In a drone's nose, a power unit of 2.6 kg hangs forward from this piece, its centre of mass about 195 ahead. All places are from the crankshaft's axis, sideways and up. Two beams, each 10 wide and centred at ±33, butt against the front face from height 0 down to -70, and M5 screws enter them at heights -10 and -60.

Four pairs of rubber bushes at (±48, 10) and (±48, -80) hold the piece to the firewall. Their flanges are 20 across, and their 12 mm necks reach 1.9 in from each face. A fuel hose passes at (-10, -40) and an 11 mm bundle of leads at (58, -32). An ignition box begins at height -99. Landing gives 12 g downward; one per aircraft, 300 a year.

Everything this piece joins lies in one plane, so a flat plate will do. I laser-cut it from 6061-T6, 4 thick, which the paired 1.9 necks just fill without touching.

The outline is 118 × 112, with its corners rounded at 11 about the bushes, so each 20 mm flange lies fully on metal. It ends at -91, clear of the ignition box. A window 44 × 76 in the middle lets the fuel hose through, and a notch in each side, from 42 outward, clears the leads. What remains is an upright 20 wide behind each beam and a band 18 high at top and bottom.

At 12 g the unit weighs 306 N. Over 195, and with bushes 90 apart in height, that puts about 330 N on each bush. The lever to the nearest screw is 25, and beside its 5.5 hole 14.5 mm of width remain: 8,250 / (14.5 × 4² / 6) = 213 MPa. The alloy yields at about 275.

The model, in FreeCAD:

```python
"""Back plate."""

import FreeCAD as App
import Part
from FreeCAD import Vector

PLAY = 0.2
BEAM_X = 33
BEAM_SCREW_Z = (-10, -60)
BACK_PLATE_T = 4
MOUNTS = [(x, z) for x in (-48, 48) for z in (10, -80)]
BUSH_NECK = 12
SIDES = (1, -1)
CUT_T = 2 * BACK_PLATE_T


def holes(d, *centres):
    return [Part.makeCylinder(d / 2, CUT_T, Vector(x, y, -CUT_T / 2)) for x, y in centres]


def window(x0, x1, y0, y1, r, thickness=CUT_T):
    """A block with rounded corners, its middle plane at z = 0."""
    block = Part.makeBox(x1 - x0, y1 - y0, thickness, Vector(x0, y0, -thickness / 2))
    return block.makeFillet(r, [e for e in block.Edges if e.BoundBox.ZLength > thickness / 2])


top, bottom = MOUNTS[0][1] + 11, MOUNTS[1][1] - 11
plate = window(-59, 59, bottom, top, 11, BACK_PLATE_T)

cuts = []
for s in SIDES:
    cuts.append(window(*sorted((s * 42, s * 90)), bottom + 24, top - 24, 10))
cuts.append(window(-22, 22, bottom + 18, top - 18, 12))
cuts += holes(BUSH_NECK + PLAY / 2, *MOUNTS)
cuts += holes(5.5, *((s * BEAM_X, z) for s in SIDES for z in BEAM_SCREW_Z))

result = plate.cut(cuts)
Part.show(result)
```
